This part insulates the rear end of one stator tooth from its coil, and holds up a ring-shaped circuit board. Sizes run from the motor's axis and the stack's end face.

The tooth is 9.5 mm wide between radius 26.9 and the yoke's underside at radius 48. Slot films 0.25 thick stand 2 mm out of the stack along both flanks and reach 5 mm sideways under the yoke. The coil of 1.7 mm wire lies between those radii, and its head rises to 10.9 mm. Its start comes in from radius 52.3, 5.9 mm to one side of the tooth's middle, and bends down into the slot at radius 46.9. The board's underside lies at 14 mm.

Twelve teeth share the circle, so at radius 48 there is 25.7 mm of width. Keep outside radius 25.5, where the rotor runs. It sees winding tension, 130 °C and then potting resin. We need 72,000 a year.

The piece must take wire tension and stay stiff at 130 °C, so it is moulded in PPS-GF40.

- **Drum:** as wide as the tooth and 3.5 mm high. The film covers its lowest 2 mm, and the 1.5 mm edge radius for the wire starts above that. It is hollow from below, with walls of about 1.6 mm, to avoid a thick lump.
- **Lip:** 5.5 mm high at the inner end, so the first layer can't slide toward the rotor.
- **Cheek:** 24.2 mm wide, which leaves a gap to its neighbours. It is 14 mm high, to carry the board 3.1 mm clear of the coil's head.
- **Wire slot:** 2 mm wide and open at the top, with its floor at 2.5 mm, below the bending wire. The start therefore crosses no other turn.
- **Pegs:** two, 1.6 mm square, reach 3 mm into the slots under the yoke, beyond the films. They stop the piece from moving outward or twisting.

Lip and cheek taper by 1° from the stack's face, where the mould parts.

CAD program (CadQuery, mm):

```python
"""Lead insulator. The rear one. Its cheek carries the connection ring, and has a slot for the coil's start."""

import math
import cadquery as cq

DRAFT, CORE_DRAFT = 1, 2.5
TOOTH_W, TOOTH_ROOT, YOKE = 9.5, 26.9, 48
LINER_T = 0.25
LINER_LAP = 2
DRUM_R, DRUM_WALL = 1.5, 1.6
DRUM_H = LINER_LAP + DRUM_R
LIP_W, LIP_T, LIP_H = 9.3, 1.1, 5.5
CHEEK_W, CHEEK_T, CHEEK_H, LEAD_CHEEK_H = 24.2, 2, 10, 14
ENTRY_W, ENTRY_FLOOR, ENTRY_L = 2, 2.5, 5.4  # the coil's start passes through the cheek
PEG, PEG_L = 1.6, 3
WIRE_PITCH = 1.73

PEGS = [(side * (CHEEK_W - PEG - 0.6) / 2, YOKE - PEG / 2) for side in (1, -1)]


def make_end_insulator(cheek_h=CHEEK_H):
    """Sits on the end of a tooth: a drum between a lip and a cheek, with two pegs under the yoke."""
    inner = TOOTH_ROOT - LIP_T / 2
    insulator = (
        cq.Workplane("XY", origin=(0, (inner + YOKE + CHEEK_T / 2) / 2, 0))
        .box(TOOTH_W, YOKE + CHEEK_T / 2 - inner, DRUM_H, centered=(True, True, False))
        .faces(">Z")
        .edges("|Y")
        .fillet(DRUM_R)
    )
    for y, width, thickness, height in ((inner, LIP_W, LIP_T, LIP_H), (YOKE + CHEEK_T / 2, CHEEK_W, CHEEK_T, cheek_h)):
        insulator = insulator.union(
            cq.Workplane("XY", origin=(0, y, 0)).rect(width, thickness).extrude(height, taper=DRAFT)
        )
    peg_roots = (
        cq.Workplane("XY")
        .pushPoints([(x, y + CHEEK_T / 4) for x, y in PEGS])
        .rect(PEG, PEG + CHEEK_T / 2)
        .extrude(LINER_LAP)
    )
    pegs = cq.Workplane("XY").pushPoints(PEGS).rect(PEG, PEG).extrude(-PEG_L)
    core = (
        cq.Workplane("XY", origin=(0, (TOOTH_ROOT + YOKE) / 2, 0))
        .placeSketch(cq.Sketch().rect(TOOTH_W - 2 * DRUM_WALL, YOKE - TOOTH_ROOT - 1).vertices().fillet(1))
        .extrude(DRUM_H - DRUM_WALL, taper=2 * CORE_DRAFT)
    )
    return insulator.union(peg_roots).union(pegs).cut(core)


def wire_place(layer, row):
    """Each layer lies in the grooves of the one below."""
    clear = LINER_T + WIRE_PITCH / 2
    return TOOTH_W / 2 + clear + layer * WIRE_PITCH * math.sqrt(3) / 2, YOKE - clear - (row + layer % 2 / 2) * WIRE_PITCH


START_LEAD = (-wire_place(0, 0)[0], wire_place(0, 0)[1] + ENTRY_L)

entry = (
    cq.Workplane("XY", origin=(START_LEAD[0], YOKE + CHEEK_T / 2, ENTRY_FLOOR))
    .rect(ENTRY_W, CHEEK_T + 0.2)
    .extrude(LEAD_CHEEK_H, taper=-DRAFT)
)

result = make_end_insulator(LEAD_CHEEK_H).cut(entry)
```
